- Yellow field of a warning sign on a figurine's round white circuit board, on the side where a connector stands.
- Datum: the board's centre, x toward the connector.
- Board: 29 mm disc with a 4.5 mm centre hole, and a 15.4 mm wide tab running out along x.
- Connector pins: four, 1 mm square, rising from the board at x = 10, y = ±1.75 and ±5.25, then running outward. They stand in 1.7 mm holes and are soldered from the front, where the film lies.
- Connector housing: begins at x = 15, 13.8 mm wide, flat on the board.
- Dimples of 2.3 mm at radius 11.8 mm, at +45 and -45 degrees, stay visible.
- The field should reach close to the housing, and be laid after the connector is soldered.
- 20 a year; indoor handling.

Because the connector is already in place, the film has to come down around its pins. I use 0.15 mm yellow polyester tape, laser-cut flat, which makes such a cut-out free of tooling.

The field spans 74 degrees. Its edges at 37 degrees stay clear of the dimples, which begin at about 39. The outer radius is 16 mm.

A 13 mm wide opening starts at x = 8.75 and runs out through the arc. It passes the pins by 0.75 mm toward the centre and at the sides, and being open outward it lets the film drop past the pins' horizontal runs. Two narrow prongs remain beside the pins. They end at x = 14.6, just short of the housing.

The solder sets the size of the opening. The pins' holes alone reach x = 9.15 and y = ±6.1, so with an opening 12 mm wide from x = 9.2, which clears the bare pins, the film would lap the holes by 0.05 mm toward the centre and 0.1 mm at the sides, and ride up on the solder. The larger opening has its inner corners rounded to 1.25 mm, about the outer pins' centres. That clears solder spots of 2.3 mm by 0.1 mm and leaves the prongs just under 0.6 mm wide at the root.

The prongs' outer corners stand up to 1.5 mm past the round edge of the board, where nothing supports them. They are the first place where this piece could lift. At the centre, a 2.35 mm radius leaves the hole free.

CAD program (CadQuery, mm):

```python
"""Header sector."""

from math import cos, radians, sin
import cadquery as cq

TAPE = 0.15  # yellow insulating tape; polyester, as PVC gives off toxic, corrosive hydrogen chloride under a laser
DISC_D = 29
BOARD_HOLE = 4.5
SECTOR_ARC = 74
HEADER_SECTOR_R, SECTOR_CUT_X, SECTOR_CUT_W = 16, 8.75, 13  # outer radius; start and width of the opening round the connector's pins and their solder
SECTOR_CUT_R = 1.25  # the opening's inner corners, round the outer pins' solder
TAPE_GAP = 0.1  # tape to the edge of the centre hole
FROM_X = (False, True, False)


def polar(r, angle):
    return r * cos(radians(angle)), r * sin(radians(angle))


sector = (
    cq.Workplane("XY")
    .lineTo(*polar(HEADER_SECTOR_R, -SECTOR_ARC / 2))
    .threePointArc((HEADER_SECTOR_R, 0), polar(HEADER_SECTOR_R, SECTOR_ARC / 2))
    .close()
    .extrude(TAPE)
)
centre_hole = cq.Workplane("XY").circle(BOARD_HOLE / 2 + TAPE_GAP).extrude(TAPE)
opening = (
    cq.Workplane("XY")
    .box(DISC_D, SECTOR_CUT_W, TAPE, centered=FROM_X)
    .edges("|Z")
    .fillet(SECTOR_CUT_R)
    .translate((SECTOR_CUT_X, 0, 0))
)

result = sector.cut(centre_hole).cut(opening)
```
